Job: keep a sliding latch plate in place on the back of a server bezel, and take the pull on its hooks. Measure from the midpoint between two 6 mm posts, at their end faces; x along the slide, y toward the hooks, in mm.

The posts stand at x ±26 and take 2.9 mm thread-forming screws. The plate's back runs 0.1 in front of their ends. Its hooks are bent rearward from y 9.5 on, and each is pulled rearward with 50 N at y 12, near x -15 and 30. Its lock arm, x 16.3 to 25 and as far as y -16, needs backing.

Keep clear of a screw head that travels between x -6.6 and 3.6, at y 5.6 to 9.8. Keep clear also of a lock cam beyond y -6, from x -6 to 16. Behind the posts there is 4.4 of room, screw heads included. Dry indoor air; 50,000 a year.

A flat stamping is enough here. I blank it from 1.5 mm galvanised steel, which needs no coating afterwards. With 2.4 mm screw heads it takes 3.9 mm of the 4.4 mm behind the posts.

Its front edge lies at y 9, as near the hooks as their bends allow, so the plate overhangs little. The plate levers on that edge with up to about 75 N a side. Over 9 mm to the screw line and about 26 mm of net width, that makes some 70 MPa, well within the steel.

A notch in the front edge clears the travelling screw head by 1.4 mm. The rear edge stops at y -4, about 2 mm short of the cam. At one side a finger runs on to y -16 and backs the lock arm, so that the arm cannot be pushed off the cam. The 3.3 mm holes leave play for the screws.

The model, in CadQuery:

```python
"""Latch cover. Here y runs away from the hooks and the posts stand at y -9, so the brief's y is -9 - y; the top face lies on the posts."""

import cadquery as cq

GUIDES = [(-26, -9), (26, -9)]
NOTCH_Y = -5
BACK_Y = 7
COVER_T = 1.5
SCREW_HOLE = 3.3
COVER = [(-34, -18, 2), (-8, -18, 1), (-8, -13, 2), (5, -13, 2), (5, -18, 1), (34, -18, 2), (34, BACK_Y, 2), (18, BACK_Y, 2), (18, NOTCH_Y, 1), (-34, NOTCH_Y, 2)]


def plate(corners, thickness):
    """A plate from corners (x, y, radius)."""
    body = cq.Workplane("XY").polyline([c[:2] for c in corners]).close().extrude(thickness)
    for x, y, r in corners:
        corner = cq.selectors.NearestToPointSelector((x, y, thickness / 2))
        body = body.edges("|Z").edges(corner).fillet(r)
    return body


result = (
    plate(COVER, COVER_T)
    .faces(">Z")
    .workplane(origin=(0, 0, 0))
    .pushPoints(GUIDES)
    .hole(SCREW_HOLE)
)
```
